Please draw the small support behind the inner half of a child's thigh, in the cuff of a walking exoskeleton. Take the cuff's middle as zero and measure toward the other leg.

On the far side of zero stands a half shell, 66 mm high, whose edge is 0.5 mm from the middle. Your piece carries on its flat back. It is held on a metal bar, 22 mm high and centred on its height, by two 4 mm rivets at 14 and 26 mm. A 60 mm wide strap, 3 mm thick, lies between bar and piece. An 8 mm pad is bonded to the front.

The bar moves inward by 24 mm, and the body's mid-plane is then 70 mm from zero; stay 10 mm short of it. The thigh pushes back on the piece with about 230 N, spread out. Skin and clothing touch its edges. 120 pieces a year.

A flat plate is enough, because the shell beside it is flat at the back. I make it 66 mm high to match the shell, and run it from 0.5 to 33 mm. The two edges then leave 1 mm between them when shut. Opened by 24 mm, it ends at 57 mm, 13 mm from the mid-plane.

The thigh's 230 N on that area is 0.11 MPa. Above and below the bar, 22 mm stands free, which gives 26 N mm per millimetre of width. In a 3 mm sheet that is 17 MPa, under half of what ABS bears, and the plate still gives a little under the leg.

The two free corners have 12 mm radii, since they lie against the thigh. The corners next to the shell have 2 mm, which takes off their points and lets the edge's rounding run on round them. A CNC router cuts outline and 4.2 mm rivet holes in one clamping, with no tool to wait for. A laser would melt the edges of ABS into a hard bead and give off poisonous fumes.

Skin and clothing touch the edges, and a plain cut would leave them all sharp. So the whole outline has a 1 mm radius on both faces, with 1 mm of the sheet's thickness left straight between them. The router rounds one face in the same clamping. Two M4 screws through the rivet holes then hold the plate upside down for the other.

CAD program (FreeCAD, mm):

```python
"""Thigh wing."""

import FreeCAD as App
import Part
from FreeCAD import Vector

CUFF_T = 3
CUFF_GAP = 0.5
THIGH_CUFF_HEIGHT = 66
WING_END = -33
WING_RIVETS = (-14, -26)
RIVET_D = 4
WING_EDGE, WING_CORNER = 1, 2  # radius of the outline on both faces, and of the corners next to the shell


def is_level(edge):
    return abs(edge.Vertexes[0].Z - edge.Vertexes[-1].Z) < 1e-6


def corners(shape, x):
    """The upright edges at x."""
    return [e for e in shape.Edges if not is_level(e) and abs(e.CenterOfMass.x - x) < 1e-4]


half = THIGH_CUFF_HEIGHT / 2
body = Part.makeBox(-WING_END - CUFF_GAP, THIGH_CUFF_HEIGHT, CUFF_T, Vector(CUFF_GAP, -half, 0))
body = body.makeFillet(WING_CORNER, corners(body, CUFF_GAP))
body = body.makeFillet(12, corners(body, -WING_END))

rims = [e for e in body.Edges if is_level(e)]
body = body.makeFillet(WING_EDGE, rims)  # skin and clothing touch them

for y in WING_RIVETS:
    body = body.cut(Part.makeCylinder((RIVET_D + 0.2) / 2, CUFF_T + 2, Vector(-y, 0, -1)))

result = body
Part.show(result)
```
